A tension spring helps a servo to raise a drone's leg. It needs an anchor on the leg that can be set along it.

- The leg is a 22 mm aluminium tube with a 1.5 mm wall, which may not be drilled here.
- The spring hooks on a bought screw: a 4 mm shoulder 10 mm long, then 6 mm of M3 thread. The screw lies square to the leg, 18 mm from its axis.
- The spring's line runs 8 mm to one side of the leg's middle plane, at the middle of that shoulder.
- The pull is mostly along the leg, up to about 30 N.
- The position is adjusted with a hand key when a spring is changed.
- 300 a year, for outdoor use.

With drilling ruled out, the anchor has to grip by friction, so it is a slit ring: 22.05 mm bore, 28 mm outside and 8 mm wide, milled from 6061. An M3 screw across the 2.8 mm slit closes it. At a clamping force of 1 kN and a friction of only 0.1 it holds over 100 N, against the spring's 30. One ear of the slit is tapped, so there is no nut to lose.

Opposite the slit stands a 6 mm thick lug with an M3 thread 18 mm from the leg's axis. Its face lies 3 mm off the middle plane, which puts the middle of the 10 mm shoulder at the 8 mm asked for. Radii of 3.2 mm blend lug and ears into the ring. The profile is milled from one side, and a jig guides the cross holes.

CAD program (build123d, mm):

```python
"""Spring collar. A slit ring on the leg, with a lug for the spring's hook. z lies along the leg."""

import math
from build123d import *

LEG_D = 22
COLLAR_W = 8
COLLAR_HOOK = 18
CLEAR = {2: 2.4, 2.5: 2.9, 3: 3.4, 4: 4.5}
SLIT = 2.8
CUT = Mode.SUBTRACT
ACROSS = Plane.YZ
CENTRE = [(0, 0)]


def span(size):
    return size if isinstance(size, tuple) else (-size / 2, size / 2)


def both_sides(points):
    """Half an outline and its mirror image about the second axis."""
    return points + [(-x, *rest) for x, *rest in reversed(points)]


def raise_sketch(sketch, z, on, mode, draft=0):
    z0, z1 = span(z)
    base = on.offset(z0).location * sketch
    extrude(base, abs(z1 - z0), dir=on.z_dir * math.copysign(1, z1 - z0), taper=draft, mode=mode)


def block(x, y, z, r=0, on=Plane.XY, mode=Mode.ADD, draft=0):
    (x0, x1), (y0, y1) = sorted(span(x)), sorted(span(y))
    with BuildSketch() as face:
        with Locations(((x0 + x1) / 2, (y0 + y1) / 2)):
            RectangleRounded(x1 - x0, y1 - y0, r) if r else Rectangle(x1 - x0, y1 - y0)
    raise_sketch(face.sketch, z, on, mode, draft)


def discs(d, at, z, on=Plane.XY, mode=Mode.ADD):
    with BuildSketch() as face:
        with Locations(*at):
            Circle(d / 2)
    raise_sketch(face.sketch, z, on, mode)


def holes(d, at, z, on=Plane.XY):
    discs(d, at, z, on, CUT)


def outline(points, rounds=(), blend=0):
    """A polygon whose corners (x, y, radius) are rounded, joined to circles (x, y, d) with blends in the corners that they make."""
    area = sum(a[0] * b[1] - b[0] * a[1] for a, b in zip(points, points[1:] + points[:1]))
    with BuildSketch() as face:
        Polygon(*[p[:2] for p in (points if area > 0 else points[::-1])], align=None)
        for radius in {p[2] for p in points if len(p) > 2}:
            corners = [Vector(*p[:2]) for p in points if p[2:] == (radius,)]
            fillet([v for v in face.vertices() if any((Vector(v) - c).length < 1e-4 for c in corners)], radius)
        before = [Vector(v) for v in face.vertices()]
        for x, y, d in rounds:
            with Locations((x, y)):
                Circle(d / 2)
        if blend:
            fillet([v for v in face.vertices() if all((Vector(v) - b).length > 1e-4 for b in before)
                    and any(e.geom_type == GeomType.LINE and e.distance_to(v) < 1e-5 for e in face.edges())], blend)
    return face.sketch


def prism(points, z, on=Plane.XY, mode=Mode.ADD, draft=0, rounds=(), blend=0):
    raise_sketch(outline(points, rounds, blend), z, on, mode, draft)


with BuildPart() as part:
    prism(both_sides([(6, -22, 2), (6, -5), (3, 5), (3, COLLAR_HOOK + 4.5, 2)]), COLLAR_W, rounds=[(0, 0, LEG_D + 6)], blend=3.2)
    holes(LEG_D + 0.05, CENTRE, COLLAR_W)
    block(SLIT, (-23, 0), COLLAR_W, mode=CUT)
    holes(3, [(COLLAR_HOOK, 0)], 8, ACROSS)
    holes(CLEAR[3], [(-17.5, 0)], (-6, 0), ACROSS)
    holes(3, [(-17.5, 0)], (0, 6), ACROSS)

result = part.part
```
